The moving electrode of a tunable vacuum capacitor needs a base. It holds the cups, takes 60 A at 13.56 MHz from them to a metal bellows, and separates vacuum below from air above. Heights are from the face under which the cups sit.

- Cups: eleven, nested, Ø46.3 down to Ø12.3, with 0.2 mm floors and Ø8 centre holes.
- Bellows: Ø46 plain end band, 0.8 mm long, starting at +1.5 mm; bore Ø31.
- Stem: Ø14.98, end at +1.5 mm.
- Stem guide: comes down to +8.2 mm at full stroke.
- Fixed hub: Ø8, end at -9.04 mm at full mesh. With the drive off, the hubs must meet within 1.2 mm, before cups touch. A Ø4.5 pin aligns them in the furnace at 780 °C.
- Ceramic bore around it: Ø52.

The stem pulls with up to 157 N against air and bellows. Build rate is 3,000 a year.

Current has to cross from the cups to the bellows, and every joint goes through the furnace, so the part is oxygen-free copper. It is turned, with the hub and its centring hole cut in one chucking so that they share an axis. The bellows' seat is turned too.

The disc is Ø48, 2 mm clear of the ceramic, and only 1.5 mm thick. The brazed cup floors stiffen it: beside the stem's collar, eight of them bring it to 3.1 mm. Even with all 157 N at the rim, bending there is 6 × 157 × 14 / (π × 18.5 × 3.1²) = 24 MPa.

A rim 0.8 mm high locates the bellows' end band with 0.05 mm a side for filler. The stem sits 5 mm deep in a Ø18.5 collar, whose top stays 1.7 mm below the guide at full stroke.

The hub is 8.14 mm long, so the hubs meet after 0.9 mm and the rims keep 0.3 mm. Its pin hole is blind, leaving 1.8 mm of copper between vacuum and air.

The part in build123d (millimetres):

```python
"""Carrier."""

from math import radians, tan
from build123d import *

BRAZE_GAP = 0.05  # on the diameter round the stem, twice that round the bellows
SLIP = 0.03
BREAK = 0.3  # broken edge
PLATE_T = 7.5
CAP_L = 9
CAP_LAP = 2.5
CUP_COUNT = 11
CUP_WALL = 0.2
OVERLAP, END_GAP = 13.8, 1.2  # at full mesh: 27 pF a mm and 28 pF at rims and hubs give 400 pF
FILLER = 0.02  # braze foil under each floor
HUB_D, FIXED_HUB_L = 8, 12
HUB_GAP = 0.9  # with the drive nut off, hub rests on hub before any rim meets a floor
CENTRING_D, CENTRING_L = 4.5, 6.5  # reamed in both hubs for the pin that lines them up in the furnace
FLOOR_PITCH = CUP_WALL + FILLER
STACK_H = CUP_COUNT * FLOOR_PITCH
RIM_H = STACK_H + END_GAP + OVERLAP
CARRIER_D, CARRIER_T, CARRIER_SOCKET = 48, 1.5, 5
STEM_D = 15
STEM_PLAY = 0.02
GUIDE_D = 18.5
BELLOWS_D = 46
BELLOWS_CUFF = 0.8  # each end is a plain band at the outside diameter, and only that is brazed
LOWER_FACE_Z = CAP_L - CAP_LAP
FIXED_Z = LOWER_FACE_Z + PLATE_T
CARRIER_Z = FIXED_Z + 2 * RIM_H - OVERLAP
MOVING_HUB_L = CARRIER_Z - FIXED_Z - FIXED_HUB_L - HUB_GAP


def rod(d, z0, z1, mode=Mode.ADD):
    """A cylinder on the axis of the piece that is being built."""
    with Locations((0, 0, (z0 + z1) / 2)):
        Cylinder(d / 2, z1 - z0, mode=mode)


def bore(d, z0, z1):
    rod(d, z0, z1, Mode.SUBTRACT)


def rims(piece, *places):
    """The circular edges at each (diameter, height)."""
    circles = piece.edges().filter_by(GeomType.CIRCLE)
    return [e for e in circles for d, z in places if abs(2 * e.radius - d) + (e.arc_center - Vector(0, 0, z)).length < 1e-4]


def drill_point(d, z, angle=118):
    """The cone that a drill leaves above a hole."""
    with Locations((0, 0, z)):
        Cone(d / 2, 0, point_length(d, angle), align=(Align.CENTER, Align.CENTER, Align.MIN), mode=Mode.SUBTRACT)


def point_length(d, angle=118):
    return d / 2 / tan(radians(angle / 2))


def cuff_seat(z):
    """The rim in which a cuff of the bellows is brazed; the first fold stays clear of rim and floor."""
    rod(CARRIER_D, z, z + BELLOWS_CUFF)
    bore(BELLOWS_D + 2 * BRAZE_GAP, z, z + BELLOWS_CUFF)


top, socket = CARRIER_T + CARRIER_SOCKET, STEM_D - STEM_PLAY + BRAZE_GAP
with BuildPart() as carrier:
    rod(CARRIER_D, 0, CARRIER_T)
    cuff_seat(CARRIER_T)
    rod(GUIDE_D, 0, top)
    bore(socket, CARRIER_T, top)
    rod(HUB_D - SLIP, -MOVING_HUB_L, 0)
    bore(CENTRING_D, -MOVING_HUB_L, CENTRING_L - MOVING_HUB_L)
    drill_point(CENTRING_D, CENTRING_L - MOVING_HUB_L)
    chamfer(rims(carrier, (CARRIER_D, 0), (GUIDE_D, top), (socket, top), (HUB_D - SLIP, -MOVING_HUB_L)), BREAK)

result = carrier.part
```
